A gear reducer's hub and cam may run 0.15 mm off each other's centre, and this part carries the drive between them at 2,000 rpm, up to 1.75 N m. Zero is the cam's back face. The cam has a slot 6 mm wide and 3 mm deep across its 35 mm width. The hub's flange, 34 mm across and 3 mm thick, faces it at -3.2 mm; its two open slots, also 6 mm wide, lie at right angles to the cam's and begin 11.3 mm from the hub's axis, with 1.7 mm radii in their inner corners. The hub's 22 mm shank passes through. A nylon ball cage, from 39.4 to 44 mm in diameter, begins 0.5 mm in front of zero and could creep backward off its balls. The bearing's outer ring round it has a 46.4 mm bore. Everything is greased. Play in the drive must stay near 0.03 mm a slot, and 6,000 are made a year.

Two slots at right angles call for an Oldham disc with a pair of lugs on each face. Milling that takes a setup for each side, so at 6,000 a year it is pressed and sintered in steel, and only the lug flanks are ground.

The lugs are 5.97 mm wide, held to 0.004 mm a flank, and 2.7 mm high, so they do not reach the cam slot's floor. On the hub side they span 13.3 to 17 mm radius. At 1.75 N m each takes 1.75 / (2 x 0.01515) = 58 N, about 7 MPa on its flank.

The disc is 3 mm thick in a 3.2 mm gap, which leaves 0.1 mm at each face. Its 22.4 mm bore lets the shank stand 0.2 mm off. A flange 42 mm across and 1.5 mm thick reaches behind the cage, 0.6 mm away, and stops it from backing out.

The part in build123d (millimetres):

```python
"""Slider. Middle disc of the Oldham coupling, its back on z = 0, 3.1 behind the cam's back face: two lugs along y for the cam, two along x for the hub."""

from build123d import *

EDGE = 0.3  # broken edges
HUB_D = 22
FLOAT = 0.2  # the hub may stand so far off the cam's centre
FLOAT_BORE = HUB_D + 2 * FLOAT  # of cam and slider
SLOT_W = 6
LUG_PLAY, LUG_H = 0.03, 2.7
SLIDER_D, SLIDER_T = 34, 3
KEEPER_D, KEEPER_T = 42, 1.5  # the slider's flange, which keeps the cage on the balls
HUB_LUG_R = 13.3  # where the lugs in the hub's slots begin, clear of the slots' round corners


def section(*corners, chamfers=(), fillets=()):
    """Half section of a turned piece through corners (radius, z). chamfers and fillets: (number of the corner, size)."""
    with BuildSketch(Plane.XZ) as half:
        Polygon(*corners, align=None)
        for k, size in chamfers:
            chamfer(half.vertices().sort_by_distance((*corners[k], 0))[0], size)
        for k, size in fillets:
            fillet(half.vertices().sort_by_distance((*corners[k], 0))[0], size)
    return half.sketch


with BuildPart() as slider:
    revolve(section((FLOAT_BORE / 2, 0), (SLIDER_D / 2, 0), (SLIDER_D / 2, SLIDER_T - KEEPER_T), (KEEPER_D / 2, SLIDER_T - KEEPER_T),
                    (KEEPER_D / 2, SLIDER_T), (FLOAT_BORE / 2, SLIDER_T)), Axis.Z)
    with BuildSketch(Plane.XY.offset(SLIDER_T)):
        Circle(SLIDER_D / 2)
        Circle(FLOAT_BORE / 2, mode=Mode.SUBTRACT)
        Rectangle(SLOT_W - LUG_PLAY, KEEPER_D, mode=Mode.INTERSECT)
    extrude(amount=LUG_H)
    with BuildSketch():
        Circle(SLIDER_D / 2)
        Rectangle(2 * HUB_LUG_R, SLIDER_D, mode=Mode.SUBTRACT)
        Rectangle(KEEPER_D, SLOT_W - LUG_PLAY, mode=Mode.INTERSECT)
    extrude(amount=-LUG_H)
    tips = slider.edges().filter_by(GeomType.LINE).group_by(Axis.Z)
    chamfer(tips[-1] + tips[0].filter_by(Axis.X), EDGE)  # lead-in on the lugs' flanks

result = slider.part
```
